To nudge a pane sideways, a glass lifter slides its chassis along the front axle. This part links the axle to the actuator that does it, and ends the travel one way by meeting a bush flange 53 mm across, concentric with the axle. Datum is the axle's axis: the axle steps from 40 to 25 mm diameter, and the part sits on the 25 mm end against that shoulder, with a 32 mm wheel spacer pressed against its other face by the wheel nut. The actuator's rod runs parallel, 68 mm behind the axis, and ends level with the shoulder in an M10 internal thread. It pushes and pulls with 2.5 kN, 3.1 kN at peak. 150 a year.

The rod's force is 68 mm off the axle, so the part is a short cantilever clamped by the wheel nut. I laser-cut it from 10 mm S235 as a flat teardrop, with no bend or weld.

The worst case is a peak force that levers it over the 32 mm spacer: 3,125 N × 52 mm = 163 N m. The plate is about 55 mm wide there, so its modulus is 910 mm³ and the stress 179 MPa. That is below the 235 MPa yield, but a thinner plate would soon pass it.

The big end is 60 mm across, so it covers the whole 53 mm bush flange when it acts as the stop. Its 26 mm hole slips over the axle seat; clamping does the holding, so no fit is needed. The small end has a 16 mm radius round an 11 mm hole for the M10 screw, which leaves the rod some freedom to line up.

The part in CadQuery (millimetres):

```python
"""Shift arm."""

from math import acos, atan2, cos, hypot, pi, sin
import cadquery as cq

CLEAR = {3: 3.4, 4: 4.5, 5: 5.5, 6: 6.6, 8: 9, 10: 11, 12: 13}
AXLE_SEAT_D = 25
AXLE_BOSS_D = 60
COLLAR_T = 10
SHIFT_X = 68


def lever(a, b):
    """A closed outline round two circles (x, y, radius)."""
    way = atan2(b[1] - a[1], b[0] - a[0])
    turn = acos((a[2] - b[2]) / hypot(b[0] - a[0], b[1] - a[1]))
    rim = lambda c, angle: (c[0] + c[2] * cos(way + angle), c[1] + c[2] * sin(way + angle))
    return (
        cq.Workplane("XY")
        .moveTo(*rim(a, turn))
        .threePointArc(rim(a, pi), rim(a, -turn))
        .lineTo(*rim(b, -turn))
        .threePointArc(rim(b, 0), rim(b, turn))
        .close()
    )


result = (
    lever((0, 0, AXLE_BOSS_D / 2), (SHIFT_X, 0, 16))
    .extrude(COLLAR_T)
    .cut(cq.Workplane("XY").circle((AXLE_SEAT_D + 1) / 2).extrude(COLLAR_T))
    .cut(cq.Workplane("XY").center(SHIFT_X, 0).circle(CLEAR[10] / 2).extrude(COLLAR_T))
)
```
